This plate joins a belt drive head to the end of a 200 × 100 mm aluminium beam. Heights are from the beam's underside, and sideways sizes from its centreline.

The beam offers M8 threads at ±75, heights 25 and 75, and two 6 mm pins at ±93, height 7, whose spacing varies slightly. The head covers heights 28 to 148 and reaches at most 52 mm to either side. It has M8 threads at ±36.5, heights 54 and 122, and 6 mm pins at -36.5, height 70, and +36.5, height 106. All four pins stand out 8 mm. Two belt strands, 50 mm wide, pass through at heights 42 to 48 and 128 to 134.

Two rubber buffers, 25 mm across with M6 × 8 studs, face the carriage at ±45, height 135.5.

At worst the belt pulls the head toward the beam with 12.5 kN, acting at height 103. Dry indoor use; 200 a year.

The pull acts only 3 mm above the beam's top edge, so it mostly presses the plate against the beam. The tipping moment is about 12.5 kN × 3 mm = 38 N m, which the beam screws hold easily. A flat plate milled from 6061-T6 is enough.

It is 15 mm thick. An M8 head sinks 8.5 mm and still has 6.5 mm under it, and the blind pin holes and buffer threads fit too. The plate rises to 148 mm, level with the head and the tops of the buffers, and its shoulders slope in above the beam.

The beam screws are sunk from the head's side and the head screws from the beam's side, so both joint faces stay flat. The head therefore goes on first. Each belt slot is 58 × 14 mm and leaves 4 mm all round. One beam pin enters a round hole and the other a slot 8 mm long, which takes up the varying spacing.

The part in CadQuery (millimetres):

```python
"""Drive end plate, lying flat: x across the beam from its centreline, y up from its underside, z = 0 the head's side and z = END_T the beam's."""

from math import radians, tan
import cadquery as cq

TAP_DRILL = {4: 3.3, 5: 4.2, 6: 5, 8: 6.8}
CLEARANCE = {4: 4.5, 5: 5.5, 6: 6.6, 8: 9}
COUNTERBORE = {5: (9.5, 5.5), 6: (11, 6.5), 8: (14.5, 8.5)}  # diameter, depth
REAM_ROOM = 1  # drilled beyond a reamed seat
REAM_STOCK = 0.2
DOWEL_D = 6
DOWEL_SOCKET = 9
DOWEL_FIT = 0.02
DOWEL_FREE = DOWEL_D + DOWEL_FIT
DOWEL_SLOT_L, DOWEL_SLOT_W = 8, DOWEL_D + 0.05  # an end plate's second socket, which takes up the scatter of the dowels' distance
BEAM_W = 200
BEAM_H = 100
GRID = 50
OUTER_SLOT_Y = 1.5 * GRID
CORE_HOLES = [(y, z) for y in (-OUTER_SLOT_Y, OUTER_SLOT_Y) for z in (-GRID / 2, GRID / 2)]
BEAM_DOWELS = [(-93, -43), (93, -43)]
END_T, END_H, SHOULDER_ANGLE, SHOULDER_R = 15, 148, 25, 15
SHOULDER_Y = BEAM_W / 2 - (END_H - BEAM_H) * tan(radians(SHOULDER_ANGLE))
BELT_SLOT_W, BELT_SLOT_H, BELT_SLOT_R, BELT_SLOT_Z = 58, 14, 4.5, 43
BUFFER_D = 25
BUFFER_THREAD = 10
BUFFER_DRILL = 12
BUFFER_Z = END_H - BUFFER_D / 2
DRIVE_BUFFER_Y = 45
HEAD = 120
AXIS_Z = END_H - HEAD / 2
HEAD_SCREWS = [(y, z) for y in (-36.5, 36.5) for z in (-34, 34)]
HEAD_DOWELS = [(-36.5, -18), (36.5, 18)]


def stepped_hole(plate, side, points, d, depth, pilot_d, pilot_depth):
    """side: the face the holes start from, ">Z" or "<Z"; points are in the plate's x and y."""
    v = 1 if side == ">Z" else -1  # the workplane on the underside has its y axis reversed
    return (
        plate.faces(side)
        .workplane(origin=(0, 0, 0))
        .pushPoints([(x, v * y) for x, y in points])
        .cboreHole(pilot_d, d, depth, pilot_depth)
    )


def tapped_hole(plate, side, points, d, depth, drilled):
    return stepped_hole(plate, side, points, d, depth, TAP_DRILL[d], drilled)


def ream_drill(d):
    return round(d - REAM_STOCK, 1)


def reamed_hole(plate, side, points, d, depth):
    return stepped_hole(plate, side, points, d, depth, ream_drill(d), depth + REAM_ROOM)


def screw_hole(plate, side, points, d):
    return stepped_hole(plate, side, points, *COUNTERBORE[d], CLEARANCE[d], None)


def both_sides(half):
    """An outline that is symmetric about the second axis."""
    return [*half, *[(-u, v) for u, v in reversed(half)]]


plate = (
    cq.Workplane("XY")
    .polyline(both_sides([(BEAM_W / 2, 0), (BEAM_W / 2, BEAM_H), (SHOULDER_Y, END_H)]))
    .close()
    .extrude(END_T)
    .edges("|Z and >Y")
    .fillet(SHOULDER_R)
)

plate = screw_hole(plate, "<Z", [(y, BEAM_H / 2 + z) for y, z in CORE_HOLES], 8)
socket, slot = [(y, BEAM_H / 2 + z) for y, z in BEAM_DOWELS]
plate = reamed_hole(plate, ">Z", [socket], DOWEL_FREE, DOWEL_SOCKET)
plate = (
    plate.faces(">Z")
    .workplane(origin=(0, 0, 0))
    .pushPoints([slot])
    .slot2D(DOWEL_SLOT_L, DOWEL_SLOT_W)
    .cutBlind(-DOWEL_SOCKET)
)
plate = tapped_hole(
    plate, ">Z", [(y, BUFFER_Z) for y in (-DRIVE_BUFFER_Y, DRIVE_BUFFER_Y)], 6, BUFFER_THREAD, BUFFER_DRILL
)

belt_slots = (
    cq.Workplane("XY")
    .pushPoints([(0, AXIS_Z - BELT_SLOT_Z), (0, AXIS_Z + BELT_SLOT_Z)])
    .rect(BELT_SLOT_W, BELT_SLOT_H)
    .extrude(END_T)
    .edges("|Z")
    .fillet(BELT_SLOT_R)
)
plate = plate.cut(belt_slots)
plate = screw_hole(plate, ">Z", [(y, AXIS_Z + z) for y, z in HEAD_SCREWS], 8)
plate = reamed_hole(plate, "<Z", [(y, AXIS_Z + z) for y, z in HEAD_DOWELS], DOWEL_FREE, DOWEL_SOCKET)

result = plate
```
